A depth camera looks out through a window in a robot's cover, and needs holding behind it. All depths are from the cover's outer face, centred on the window.

The camera is 90 x 25 x 25 mm and weighs 72 g. It has two M3 threads in its back, 45 mm apart, and its lead leaves from the middle of the back. Its front should sit 0.5 mm behind the window pane, whose back is 12 mm deep.

Two M3 studs point inward, 62 mm to either side of the centre. The window's frame gives a flat seat round them at 3.9 mm deep. Its funnel fills the middle out to 49 mm each side, with a 2 mm fillet at its root. The chassis stands 100 mm deep.

The view must not shift as the robot crosses floor joints. Four cameras to a robot make 800 a year.

The camera's back ends up 12 + 0.5 + 25 = 37.5 mm deep, and the seats are at 3.9. A hat-shaped strip bridges the two: feet on the studs, legs 33.6 mm deep, and a floor behind the camera.

It is laser cut from 1.52 mm steel sheet, folded four times and zinc plated. Steel of this gauge and 28 mm width is stiff for a 72 g camera, and the strip is held at both ends, so the view stays put.

The legs stand 100 mm apart inside. That leaves 5 mm at each end of the camera and clears the window's funnel, whose fillet lies inside the bend's 3.1 mm outer radius. The feet reach 68 mm out, past the studs, with 3.6 mm holes. The floor has two 3.4 mm holes for the camera's screws and a 14 mm hole between them for the lead.

The model, in build123d:

```python
"""Camera bracket."""

from build123d import *

SKIN_T = 1.52
COVER_T = 1.9
DECK_T = 2.28
RAIL_T = 2.66
BRACKET_T = 3.04
PLATE_T = 4.76  # tapped M5, it holds as much thread as an ISO 4032 nut
ARM_T = 12.7
BEND_R = {SKIN_T: 1.6, COVER_T: 2, DECK_T: 2.5, RAIL_T: 3, BRACKET_T: 3.5, PLATE_T: 5.5}  # inside radius by gauge
CLEAR = {3: 3.4, 4: 4.5, 5: 5.5, 6: 6.6, 8: 9, 10: 11}  # clearance holes, ISO 273 medium
SLIT_DEPTH = 8
BEZEL_WALL, PANE_T, STUD_X = 2, 2, 62
CAMERA, CAMERA_SCREWS = (90, 25, 25), 45  # depth camera


def sheet_section(path, t, plane):
    """The section of bent sheet: path is one face, with sharp corners; the metal lies to its left."""
    points = [Vector(p) for p in path]
    ways = [(b - a).normalized() for a, b in zip(points, points[1:])]
    left = [Vector(-w.Y, w.X) for w in ways]
    back = [p + (a + b) * t / (1 + a.dot(b)) for p, a, b in zip(points, left[:1] + left, left + left[-1:])]
    with BuildSketch(plane) as sketch:
        with BuildLine():
            Polyline(*points, *back[::-1], close=True)
        make_face()
        for k in range(1, len(points) - 1):
            outer, inner = (points[k], back[k]) if ways[k - 1].cross(ways[k]).Z > 0 else (back[k], points[k])
            fillet(sketch.vertices().sort_by_distance(outer)[0], BEND_R[t] + t)
            fillet(sketch.vertices().sort_by_distance(inner)[0], BEND_R[t])
    return sketch.sketch


def holes(points, d, plane=Plane.XY, depth=2 * ARM_T):
    """Round holes that reach depth to either side of the plane."""
    with Locations(*[plane.location * Pos(*p) for p in points]):
        Cylinder(d / 2, 2 * depth, mode=Mode.SUBTRACT)


def about(middle, size):
    return (middle - size / 2, middle + size / 2)


BEZEL_BACK = COVER_T + BEZEL_WALL
PANE_AT = SLIT_DEPTH + BEZEL_WALL
CAMERA_BACK = PANE_AT + PANE_T + 0.5 + CAMERA[2]

leg, toe = CAMERA[0] / 2 + 5, STUD_X + 6
path = [(toe, -BEZEL_BACK), (leg, -BEZEL_BACK), (leg, -CAMERA_BACK), (-leg, -CAMERA_BACK), (-leg, -BEZEL_BACK), (-toe, -BEZEL_BACK)]
with BuildPart() as bracket:
    extrude(sheet_section(path, SKIN_T, Plane.XZ), 14, both=True)
    holes([(x, 0) for x in about(0, 2 * STUD_X)], CLEAR[3] + 0.2)
    holes([(x, 0) for x in about(0, CAMERA_SCREWS)], CLEAR[3], Plane.XY.offset(-CAMERA_BACK))
    holes([(0, 0)], 14, Plane.XY.offset(-CAMERA_BACK))

result = bracket.part
```
